- Clear front of a dial pressure gauge; keeps out dust and fingers, and goes on without tools.
- Datum: the case's rim, z = 0, forward.
- Case: painted steel, 57 outside, wall 0.7. Slots 4.8 wide at 30° and 210°, from z = -6.0 to -8.0.
- Inside: pointer's hub, in the middle, up to z = -4.8; stop pin up to z = -4.1; dial face, 55 across, at z = -8.4.
- Room: no more than 66 across.
- Loads: 100 N from a hand on the middle. If the gauge bursts inside, a vent limits the pressure to about 0.07 bar, and the window must stay on.
- -20 to 60 °C, for years.
- 200,000 a year.

Lens, rim and fastening can be one injection moulding. Polycarbonate is clear and tough enough for snap catches. The lens is 1.5 thick and rests on the case's rim, which takes the hand's push; its bow toward the hub, 4.8 away in the middle, needs a test.

The two catches are 4.5 wide, about 1 thick and 6 long to the barb. Going in, they bend 0.6, a strain of about 1.5 x 1.14 x 0.6 / 6.4² = 2.5 %, for a moment only. In the slot the barb clears the holding edge by 0.15, so the arm rests unbent and can't creep.

Six crush ribs in the 4 mm skirt, 0.04 tight on the case, stop any rattle. The skirt has a gap of 5.5 at each catch for the slide that forms the barb. Draft is 1°.

At 0.07 bar the lens pushes with about 18 N. By estimate the catches let go at 0.13 bar, which a burst test must confirm.

CAD program (OpenSCAD, mm):

```openscad
// Window. It lies on the case's rim with z = 0, and x points to the case's slot at 30°.
// The skirt has a gap at each catch, along x; the catches are released through the case's slots.

$fn = 96;
RIM_FN = 240;      // facets of the large radii
FILLET_STEPS = 12;
eps = 0.01;

CASE_D = 57;
CASE_T = 0.7;
WINDOW_D = 60;
LENS_D = 53.5;
WINDOW_R = 1.5;
SEAM_W = 0.2;
WINDOW_T = 1.5;
RIM_H = 0.2;
SKIRT = 4;
WINDOW_PLAY = 0.25;
WINDOW_DRAFT = 1;
CORNER_R = 0.3;
CATCH_GAP = 5.5;
CATCH_W = 4.5;
CATCH_T = 1;
CATCH_ARM = 6;
CATCH_NOSE = 1.9;
BARB = 0.6;
BARB_SLOPE = 25;
// crush ribs in the skirt grip the case, and its paint adds 0.03
RIBS = 6;
RIB_D = 1;
RIB_L = 2.8;
RIB_GRIP = 0.04;
BARB_Z = -CATCH_ARM - (WINDOW_PLAY + BARB) * tan(BARB_SLOPE);
CATCH_R = CASE_D / 2 - CASE_T - WINDOW_PLAY;
CATCH_SECTOR = 12; // degrees of revolution, a little wider than a catch

lean = tan(WINDOW_DRAFT);
inner = CASE_D / 2 + WINDOW_PLAY;
outer = WINDOW_D / 2;
top = WINDOW_T + RIM_H;
end = -CATCH_ARM - CATCH_NOSE;
barb = CATCH_R + WINDOW_PLAY + BARB;

function unit(v) = v / norm(v);

// Arc of radius r that rounds the corner b between a and c
function fillet(a, b, c, r) =
    let (
        u = unit(a - b),
        v = unit(c - b),
        half = acos(u * v) / 2,
        m = unit(u + v),
        centre = b + m * r / sin(half),
        mid = atan2(-m.y, -m.x),
        sweep = sign(cross(u, v)) * (90 - half)
    )
    [for (i = [0 : FILLET_STEPS])
        let (t = mid + sweep * (1 - 2 * i / FILLET_STEPS))
        centre + r * [cos(t), sin(t)]];

// Points [x, y], or [x, y, r] for a rounded corner between two sharp ones
function rounded(points) =
    let (n = len(points))
    [for (i = [0 : n - 1])
        let (p = points[i])
        each len(p) == 2
            ? [p]
            : fillet(points[(i + n - 1) % n], [p.x, p.y], points[(i + 1) % n], p[2])];

module section() {
    polygon(rounded([
        [CATCH_R - 2 * CATCH_T, WINDOW_T],
        [CATCH_R - 2 * CATCH_T, 0],
        [CATCH_R - CATCH_T + end * lean, 0, CORNER_R],
        [CATCH_R - CATCH_T, end],
        [CATCH_R, end],
        [barb, BARB_Z - 0.2],
        [barb, BARB_Z],
        [CATCH_R, -CATCH_ARM],
        [CATCH_R, 0, CORNER_R],
        [CATCH_R + 2 * CATCH_T, 0],
        [CATCH_R + 2 * CATCH_T, WINDOW_T]
    ]));
}

module catch_sides() {
    high = eps; // reaches into the window
    low = end - eps;
    rotate([90, 0, 90])
        linear_extrude(height = 2 * outer, center = true)
            polygon([
                [-CATCH_W / 2 - high * lean, high],
                [-CATCH_W / 2 - low * lean, low],
                [CATCH_W / 2 + low * lean, low],
                [CATCH_W / 2 + high * lean, high]
            ]);
}

module catches() {
    intersection() {
        for (a = [0, 180])
            rotate([0, 0, a - CATCH_SECTOR / 2])
                rotate_extrude(angle = CATCH_SECTOR, $fn = RIM_FN)
                    section();
        catch_sides();
    }
}

module rib() {
    rotate_extrude()
        polygon([
            [0, -SKIRT], [RIB_D / 10, -SKIRT], [RIB_D / 2, -RIB_L],
            [RIB_D / 2, eps], [0, eps]
        ]);
}

module ribs() {
    for (i = [0 : RIBS - 1])
        rotate([0, 0, 90 + i * 360 / RIBS])
            translate([CASE_D / 2 - RIB_GRIP + RIB_D / 2, 0, 0])
                rib();
}

module body() {
    rotate_extrude($fn = RIM_FN)
        polygon(rounded([
            [0, 0],
            [inner, 0, CORNER_R],
            [inner + SKIRT * lean, -SKIRT],
            [outer, -SKIRT],
            [outer - (SKIRT + top) * lean, top, WINDOW_R],
            [LENS_D / 2 + RIM_H, top],
            [LENS_D / 2, WINDOW_T],
            [0, WINDOW_T]
        ]));
}

module window() {
    difference() {
        union() {
            difference() {
                body();
                translate([0, 0, -(SKIRT + eps) / 2])
                    cube([2 * WINDOW_D, CATCH_GAP, SKIRT + eps], center = true);
            }
            catches();
            ribs();
        }
        // a fine seam crosses the rim midway between the catches
        translate([0, 0, top])
            cube([SEAM_W, WINDOW_D, RIM_H], center = true);
    }
}

window();
```
